The backrest of an outdoor lounger is a frame with two side stiles, 22 mm thick and 40 mm deep, whose inner faces are 541 mm apart. Eight identical cross members fill it at 68.5 mm pitch, with gaps of no more than 30 mm, their front faces 5 mm below the stiles' front edges; 40,000 are needed a year. Six of them share 1,000 N from the user's trunk, and a batten 14 mm thick runs down behind their middles, to be fixed to each.

With 40,000 a year, this should be a plain length of moulded strip. Acacia 42 × 14 mm leaves gaps of 26.5 mm, enough for rain to run through.

One slat's share is 167 N. Even as a point load at the middle, that gives 167 × 541 / 4 / 1,372 mm³ = 16 MPa. The full 1,000 N on one slat would give 99 MPa and break it, so it depends on the batten to spread a knee's load.

The slat is 563 mm long, so that 11 mm enters each stile and half the stile's thickness remains. The edges are eased by 3 mm along the whole length, and the ends enter rounded pockets without any shoulder to cut. A 2.5 mm pilot, 10 mm deep, in the middle of the back takes the batten's screw and stops 4 mm short of the face the user touches.

CAD program (CadQuery, mm):

```python
"""Back slat."""

import cadquery as cq

WIDTH = 640
EASE = 3  # radius of the eased edges
RAIL_T = 25
INSIDE = WIDTH / 2 - RAIL_T
HOUSING = 11
BACK_SLAT_T = 14
STILE_T = 22
PENNY_T = 1.5
FLOAT = 1  # sideways play at each stile, between the lounger's side rails
STILE_OUT = INSIDE - PENNY_T - FLOAT
STILE_IN = STILE_OUT - STILE_T
BACK_SLAT_W = 42
BACK_SLAT_L = 2 * (STILE_IN + HOUSING)
PILOT = 2.5
SLAT_PILOT = 10


def strip(width, height, length):
    """A moulded strip along z."""
    return cq.Workplane("XY").box(width, height, length).edges("|Z").fillet(EASE)


width = BACK_SLAT_W
thickness = BACK_SLAT_T
length = BACK_SLAT_L
pilot = SLAT_PILOT

slat = (
    strip(width, thickness, length)
    .faces("<Y")
    .workplane(origin=(0, 0, 0))
    .hole(PILOT, pilot)
)

result = slat
```
